Round the loudspeaker in a toy rover's head goes a glowing ring, lit from behind, which also has to keep the speaker's front sealed from its back. Measure from the head's front face. The head closes round the ring in two halves, whose 1.8 mm thick lips leave a 33.8 mm hole; the lower lip has a notch 3.2 mm wide that reaches out to an 18.5 mm radius. A circuit board, 40 mm outside and 23 mm inside, lies 6.2 mm behind the face, with LEDs toward the ring. A speaker cover 27.7 mm across sits in the middle; its back is 3.4 mm behind the face, and two opposite tabs, 3.1 mm wide, reach out to 17.6 mm. Sound leaves between cover and ring. The ring must not turn, since leads hang on the board. 50,000 a year, with drops.

Polycarbonate passes the light and survives drops that would crack acrylic. In front the ring is 43 mm across with a 30 mm opening and stands 3 mm proud. That leaves a gap of about 1.1 mm round the cover for the sound.

A groove behind the front flange, 33.6 mm across at its bottom, takes the lips of both head halves. Closing the head traps the ring without screws. Two slides form the groove.

Behind it a skirt, 39.2 mm outside and 1.2 mm thick, reaches back to 6.2 mm and is glued to the circuit board. It shuts the speaker's front off from its back. Inside the skirt the ring's back ends at 3.4 mm, which leaves 2.8 mm for the LEDs.

Two notches 3.2 mm wide hold the cover's tabs. They run right through into the groove, so they could break the seal: if they reached out to an 18.3 mm radius, close to the skirt, a hole 0.7 mm by 3.2 mm past the end of each tab would let air behind the lips into the head. They therefore end at a 17.7 mm radius, and the tabs are glued in all round, which closes the 0.1 mm left past each end and the 0.05 mm at each side. A key 3 mm wide on the groove's floor sits in the lower lip's notch, so the ring can't turn and twist the leads.

The model, in build123d:

```python
"""Light ring. Along z from the head's face; the lips of the head's halves lie in its groove."""

import math
from build123d import *

WALL = 1.8
DRAFT = 0.6
HEAD_FACE = -41
RING_R, RING_IN, RING_T, RING_NECK = 21.5, 15, 3, 16.8
RING_KEY_W, RING_KEY_H = 3, 1.6  # in a notch of the lower head, it keeps the ring from turning and winding up its leads
LIGHT_Y = -34.8


def block(at, size, start, end, plane=Plane.XY, radius=0, draft=DRAFT):
    """A rib or pocket of that size at start, narrowing by its draft toward end."""
    less = 2 * abs(end - start) * math.tan(math.radians(draft))
    with BuildPart() as part:
        for level, off in ((start, 0), (end, less)):
            with BuildSketch(plane.offset(level)), Locations(at):
                if radius:
                    RectangleRounded(size[0] - off, size[1] - off, max(radius - off / 2, 0.2))
                else:
                    Rectangle(size[0] - off, size[1] - off)
        loft(ruled=True)
    return part.part


def turned(points, plane=Plane.XZ, axis=Axis.Z):
    """A solid of revolution from the corners of its section."""
    with BuildPart() as part:
        with BuildSketch(plane):
            with BuildLine():
                Polyline(*points, close=True)
            make_face()
        revolve(axis=axis)
    return part.part


RING_BACK, DOME_TAB_R = -3.4, 17.6  # the ring's back, from the head's face, and the reach of the dome's tabs
SKIRT_IN, SKIRT_R, SKIRT_END = 18.4, 19.6, HEAD_FACE - LIGHT_Y  # glued to the light board, it shuts the speaker's front off from its back

with BuildPart() as ring:
    add(turned([(RING_IN, RING_BACK), (SKIRT_IN, RING_BACK), (SKIRT_IN + 0.05, SKIRT_END), (SKIRT_R - 0.05, SKIRT_END), (SKIRT_R, -WALL - 0.3), (RING_NECK, -WALL - 0.3), (RING_NECK, 0.05), (RING_R, 0.05),
                (RING_R - 0.1, RING_T - 0.7), (RING_R - 0.8, RING_T), (RING_IN + 0.6, RING_T), (RING_IN + 0.2, RING_T - 0.4)]))
    add(block((0, 0), (2 * DOME_TAB_R + 0.2, 3.2), RING_BACK, -WALL - 0.3, draft=0), mode=Mode.SUBTRACT)  # notches for the dome's tabs, which are glued in all round to keep the seal
    add(block((0, -RING_NECK - RING_KEY_H / 2 + 0.25), (RING_KEY_W, RING_KEY_H + 0.5), -WALL - 0.3, 0.05, draft=0))

result = ring.part
```
